- Job: backbone of a football launcher's head. It ties two launch wheels together below the ball.
- Datum: the ball's axis, at mid-length of the head. "Along" is across the ball's path.
- Motors: 102 mm across, 83 long, 240 along to each side, hanging from plates 64 below the axis. On each, a terminal cap 30 wide and 20 high, centred 134 below the axis, reaches 63 to the rear of the motor's middle. Each plate has M8 threads at ±35 along and ±78 across, and must slide 25 mm.
- Ball chute: trough of 125 outside radius about the axis, welded on.
- Hinge plates: welded on, 120 apart, for a pivot 178 below.
- Index arc: M6 points on the rear side at ±137 and ±160 along, 128 below.
- Plastic cover: held with M6 at ±246 along, 28 below, 175 to each side.
- One 6.5 mm spring leg enters from below, 20 along and 47 to the rear.
- Load: each shot pushes the wheels apart with 1 kN at axis height.
- Outdoors, 150 a year.

The wheels' push acts well above any structure that can pass under the ball, so the beam mostly bends. I fold a hat-shaped channel from one sheet of 4 mm 5052, which bends and welds well: 120 mm wide, 618 mm long, its floor 152 mm below the axis.

The flanges carry the motor plates in slots that allow the 25 mm of travel. The motors hang inside the channel, so its floor stops 172 mm from the middle and the walls step up round them. Four folded ears reach out to the cover.

The walls are lowest under the chute. Beside the hinge plates they are still about 48 mm high overall, and 1 kN × 140 mm gives roughly 30 MPa there. As this repeats at every shot, the walls' inside corners have radii of 18 and 15 mm, and their upper edges run level from the chute's seat.

Holes for clinch nuts and the spring's leg are drilled in a jig after folding, as the bends would shift them.

The model, in CadQuery:

```python
"""Beam. A folded channel; its flanges carry the motor plates, and four ears carry the lower cover."""

import math
import cadquery as cq

ROLL = 45
CLEAR = {3: 3.4, 4: 4.5, 5: 5.5, 6: 6.6, 8: 9, 10: 11}
CLINCH = {3: (4.2, 6.3, 1.5), 4: (5.4, 7.9, 2), 6: (8.7, 11, 4)}  # clinch nuts: hole, body, height
CLINCH_HOLE = CLINCH[6][0]
HEAD_Y = 92
NOTCH_FRONT = 120
HEAD_DEPTH = 360
COVER_T = 3
DRAFT = 3
RING_ID = 250
DISC_X = 246
DISC_Z = -28
WHEEL_X = 240
MOTOR_Z = -64
MOUNT_BOLT_X = 35
MOUNT_BOLT_Y = 78
MOUNT_TRAVEL = 25
BEAM_W, BEAM_T, BEAM_R, BEAM_Z, BEAM_END, BEAM_FLOOR = 120, 4, 5, -152, 309, 172
BEAM_SKIRT = [(BEAM_FLOOR, -128), (195, -128), (225, -95), (BEAM_END, -95)]
BEAM_FLANGE, BEAM_FLANGE_X, BEAM_EDGE_Z, BEAM_EAR_W, BEAM_EAR_TOP = 93, 160, -92, 36, -17  # the walls' edges run level from the ends of the chute's welds
BEAM_EDGE_R, BEAM_SKIRT_R = 18, 15  # every shot bends the walls, so their inside corners are round
ARC_R = 137
ARC_FOOT_Z = -128
ARC_FOOT_X = 160
ARC_SCREWS = [(side * x, ARC_FOOT_Z) for side in (-1, 1) for x in (ARC_R, ARC_FOOT_X)]
BALANCE_R = 20
BALANCE_TURNS = 10
BALANCE_PITCH = 6.7
BALANCE_BEND = 13
BALANCE_KNEE = math.degrees(math.acos(BALANCE_BEND / (BALANCE_R + BALANCE_BEND)))  # the angle of the bend from the spring's other leg into its coil
BALANCE_ANGLE = BALANCE_KNEE + 360 * BALANCE_TURNS + ROLL
BALANCE_L = BALANCE_PITCH * BALANCE_ANGLE / 360
BALANCE_Y, BALANCE_HOLE = NOTCH_FRONT - 6, 6.8


def bent_sheet(points, thickness, radius, x, width):
    """A bent sheet whose middle runs through the points (y, z), centred on x."""
    middle = [cq.Vector(*point) for point in points]
    ways = [(b - a).normalized() for a, b in zip(middle, middle[1:])]
    normals = [cq.Vector(-way.y, way.x, 0) for way in ways]
    steps = [
        (a + b) * (thickness / 2 / (1 + a.dot(b)))
        for a, b in zip(normals[:1] + normals, normals + normals[-1:])
    ]
    left = [(p.x + s.x, p.y + s.y) for p, s in zip(middle, steps)]
    right = [(p.x - s.x, p.y - s.y) for p, s in zip(middle, steps)]
    sheet = (
        cq.Workplane("YZ", origin=(x - width / 2, 0, 0))
        .polyline(left + right[::-1])
        .close()
        .extrude(width)
    )
    for i in range(1, len(points) - 1):
        turns_left = ways[i - 1].cross(ways[i]).z > 0
        inside, outside = (left[i], right[i]) if turns_left else (right[i], left[i])
        for corner, r in ((inside, radius), (outside, radius + thickness)):
            sheet = sheet.edges(cq.selectors.NearestToPointSelector((x, *corner))).fillet(r)
    return sheet


def wall_y(z, inset=0):
    """Half the depth of the covers at a height, inset from their outside."""
    return HEAD_DEPTH / 2 - inset - abs(z) * math.tan(math.radians(DRAFT))


MOUNT_HOLES = [(i * MOUNT_BOLT_X, j * MOUNT_BOLT_Y) for i in (-1, 1) for j in (-1, 1)]
MOUNT_BOLTS = [(side * WHEEL_X + x, y) for side in (-1, 1) for x, y in MOUNT_HOLES]


def on_wall(x, side, z):
    """A place on the covers' front or back wall, looking out."""
    slope = math.copysign(math.tan(math.radians(DRAFT)), z)
    return cq.Plane(origin=(x, side * wall_y(z), z), xDir=(1, 0, 0), normal=(0, side, slope))


DISCS = [on_wall(x, side, DISC_Z) for side in (-1, 1) for x in (-DISC_X, DISC_X)]
ARC_SEATS = [cq.Plane(origin=(x, -BEAM_W / 2, z), xDir=(1, 0, 0), normal=(0, -1, 0)) for x, z in ARC_SCREWS]
BEAM_HOLES = ARC_SEATS + [cq.Workplane(disc).workplane(offset=-COVER_T).plane for disc in DISCS]
BALANCE_SEAT = (BALANCE_R, BALANCE_Y - BALANCE_L - HEAD_Y, BEAM_Z + BEAM_T)

y, floor, flange = (BEAM_W - BEAM_T) / 2, BEAM_Z + BEAM_T / 2, MOTOR_Z - BEAM_T / 2
hat = [(-BEAM_FLANGE, flange), (-y, flange), (-y, floor), (y, floor), (y, flange), (BEAM_FLANGE, flange)]
ear = [(BEAM_FLANGE, flange), *[(wall_y(z, COVER_T + BEAM_T / 2), z) for z in (flange, BEAM_EAR_TOP)]]

beam = bent_sheet(hat, BEAM_T, BEAM_R, 0, 2 * BEAM_END)
for x in (-DISC_X, DISC_X):
    for side in (-1, 1):
        beam = beam.union(bent_sheet([(side * y, z) for y, z in ear], BEAM_T, BEAM_R, x, BEAM_EAR_W))

# opens the ends round the motors
skirt = (
    cq.Workplane("XZ", origin=(0, HEAD_DEPTH, 0))
    .polyline([(BEAM_FLOOR, BEAM_Z - 1), (BEAM_END, BEAM_Z - 1), *BEAM_SKIRT[::-1]])
    .close()
    .extrude(2 * HEAD_DEPTH)
)
for x, z in BEAM_SKIRT[::2]:
    skirt = skirt.edges(cq.selectors.NearestToPointSelector((x, 0, z))).fillet(BEAM_SKIRT_R)
beam = beam.cut(skirt).cut(skirt.mirror("YZ"))

edges = (
    cq.Workplane("XY")
    .box(2 * BEAM_FLANGE_X, 2 * HEAD_DEPTH, -2 * BEAM_EDGE_Z)
    .edges("|Y")
    .fillet(BEAM_EDGE_R)
)
chute = cq.Workplane("XZ").circle(RING_ID / 2).extrude(HEAD_DEPTH, both=True)  # the chute's seat
beam = beam.cut(edges).cut(chute)

slots = (
    cq.Workplane("XY", origin=(0, 0, MOTOR_Z))
    .pushPoints(MOUNT_BOLTS)
    .slot2D(MOUNT_TRAVEL + CLEAR[8], CLEAR[8])  # set the gap between the wheels
    .extrude(-BEAM_T)
)
beam = beam.cut(slots)

for place in BEAM_HOLES:
    beam = beam.cut(
        cq.Workplane(place).workplane(offset=-BEAM_T).circle(CLINCH_HOLE / 2).extrude(BEAM_T + 1)
    )
beam = beam.cut(cq.Workplane("XY", origin=BALANCE_SEAT).circle(BALANCE_HOLE / 2).extrude(-BEAM_T))

result = beam
```
